- Vacuum wall round the rotor of a turbo pump, between base and inlet flange. 300 a year.
- Datum: pump axis and the base's top face, z up (mm).
- Base: diameter 100, spigot 70.92 × 4 high, four M5 threads on diameter 88, 90° apart, the first at 45° from x. An O-ring 71 × 2 lies round the spigot.
- Inlet flange: stainless 304L ring, 76 outside, lower end at z = 100, with a locating bore of 73.44 × 1.5 deep. The joint is permanent and vacuum tight.
- Inside: stator rings of diameter 70.92, which must share an axis with the bearing seat in the flange.
- Outside: a heating jacket at 90 °C from z = 52 up. The base should stay below 60 °C.
- Loads: 1 bar from outside; 100 N down and 150 N sideways at z = 130.
- The 65 mm rotor turns at 90,000 rpm. If it bursts, the pieces must stay inside.

Heat and welding decide the material. The jacket may reach 90 °C while the base stays below 60 °C. Through a 2.5 mm stainless wall flow only 15 W/mK × 577 mm² × 30 K/45 mm = 6 W; aluminium would pass some ten times as much. Grade 304L also welds well to the flange.

The part is turned from tube. At the top a step of 73.4 mm centres the flange, which is welded from inside, so no gap is left open to the vacuum. The 71 mm bore is finished after welding, together with the bearing seat, so both share one axis. It leaves 0.04 mm round the stator rings.

The foot is 7 mm thick. A recess in its face, 1.5 mm deep, squeezes the 2 mm O-ring by 25 % until metal meets metal.

The pull on the flange bends the wall above the foot with 150 × 123/10,270 mm³ = 1.8 MPa, and air pressure adds as little. Whether 2.5 mm holds a burst rotor must be proved by test before the first sale.

CAD program (FreeCAD, mm):

```python
"""Housing."""

import FreeCAD as App
import Part
from FreeCAD import Vector

C = 0.3  # edge break: a third number in a profile chamfers that corner
SEAM_Z = 100
NECK_R = 38
BORE_R = 35.5
SEAM_STEP = (36.7, 1.5)
BASE_R = 50
FOOT_T = 7
BOLT_R = 44
GLAND = 1.5
CLEAR = {2.5: 2.9, 3: 3.4, 4: 4.5, 5: 5.5, 6: 6.6}


def circle(r, count, z=0, start=0):
    return [App.Rotation(Vector(0, 0, 1), start + 360 * k / count).multVec(Vector(r, 0, z)) for k in range(count)]


def holes(places, d, depth):
    return [Part.makeCylinder(d / 2, depth, p) for p in places]


def half_section(points):
    corners = [Vector(p[0], 0, p[1]) for p in points]
    outline = []
    for i, p in enumerate(points):
        corner = corners[i]
        if len(p) == 3:
            before = corners[i - 1]
            after = corners[(i + 1) % len(corners)]
            outline.append(corner + (before - corner).normalize() * p[2])
            outline.append(corner + (after - corner).normalize() * p[2])
        else:
            outline.append(corner)
    return Part.Face(Part.makePolygon(outline + outline[:1]))


HOUSING_BOLTS = circle(BOLT_R, 4, z=-1, start=45)
SEAM_R, WELD_Z = SEAM_STEP[0], SEAM_Z + SEAM_STEP[1]
HOUSING = [(NECK_R + 0.5, 0), (BASE_R, 0, 0.5), (BASE_R, FOOT_T, 0.5), (NECK_R, FOOT_T), (NECK_R, SEAM_Z, C), (SEAM_R, SEAM_Z), (SEAM_R, WELD_Z),
           (BORE_R, WELD_Z), (BORE_R, GLAND, C), (NECK_R + 0.5, GLAND)]  # foot, spigot and bore

part = half_section(HOUSING).revolve(Vector(0, 0, 0), Vector(0, 0, 1), 360)
part = part.cut(holes(HOUSING_BOLTS, CLEAR[5], FOOT_T + 2))

result = part
Part.show(result)
```
